The owner lifts this out of the robot's dust bin to clean the filter. It holds a 3 mm sponge on the dusty side and, behind it, a pleated filter 9 mm deep, which should stay in by its own grip. The filter's rim is 76.7 × 26.9 mm toward the sponge and widens by 1° a side to 77.0 × 27.2 mm. It must also keep coarse fluff off the sponge.

It stands upright in an opening 33.0 mm high, between floor, walls and lid. The opening is 83.0 mm long at the top and 82.4 mm at the floor. A foam band, 2.5 mm thick and 5 mm wide, goes round it near the dusty face and should be squeezed by about 30 %. Guide ribs leave 13.9 mm of thickness at the bottom and 14.5 mm at the top.

A clogged filter sees the fan's full 6,000 Pa. We'll need 200,000 of them a year, and it must survive being knocked out over a waste bin.

The foam sets the outside. At 79.4 × 29.6 mm on the dusty side the frame leaves 1.7 mm at floor and lid and 1.8 mm at the top of its ends, so the 2.5 mm band is squeezed by 28 to 32 % there. At the foot of the ends only 1.5 mm is left and the squeeze is about 40 %: more than asked. The frame's ends must lean in by 0.6° like the bin's walls, 0.3 mm each at the foot. That leaves 1.8 mm all the way down, a squeeze of 28 %, and still 1.1 mm of wall; an arrow must then show the owner which edge goes up. The depth is 13.5 mm: sponge and filter need 12 mm, the grid takes 1.4 mm, and it still slides between the ribs.

I mould it in ABS as an open box whose floor is the coarse filter. Windows of 4.2 × 5.2 mm, 14 by 4, stop fluff and leave about 1,220 mm² open. The bars are 1.2 mm wide and 1.4 mm thick. If the grid clogs completely, a bar across the 26.7 mm span sees about 7 MPa, which ABS takes.

Inside, the room is 76.5 × 26.7 mm at the grid and widens slightly toward the mouth, so the filter starts easily and grips when it is home. The core meets the cavity through the windows, so the mould needs no slides.

The model, in CadQuery:

```python
"""Filter frame. Its grid is the coarse filter; sponge and pleated filter lie in it.

It is drawn lying on its dusty face, z = 0, with its length along x and its upright height along y.
FILTER_X, FILTER_Y and FILTER_Z are its limits in the robot: thickness, length and height.
"""

import cadquery as cq

DRAFT = 1.0  # degrees
FILTER_X, FILTER_Y, FILTER_Z = (23.5, 37), (-141.2, -61.8), (31.1, 60.7)


def block(size, z0, z1, radius):
    """A rounded block or pocket from its root at z0 to z1, where it has the size given."""
    outline = cq.Sketch().rect(*size).vertices().fillet(radius)
    return cq.Workplane("XY").workplane(offset=z1).placeSketch(outline).extrude(z0 - z1, taper=-DRAFT)


FILTER_SIZE = (FILTER_Y[1] - FILTER_Y[0], FILTER_Z[1] - FILTER_Z[0])
FILTER_ROOM = (FILTER_SIZE[0] - 2.9, FILTER_SIZE[1] - 2.9)

deep = FILTER_X[1] - FILTER_X[0]
grid = cq.Workplane("XY").workplane(offset=-1).rarray(5.4, 6.4, 14, 4).rect(4.2, 5.2).extrude(3)
frame = (
    block(FILTER_SIZE, deep, 0, radius=1)
    .cut(block(FILTER_ROOM, deep + 1, 1.4, radius=1))
    .cut(grid)
)

result = frame
```
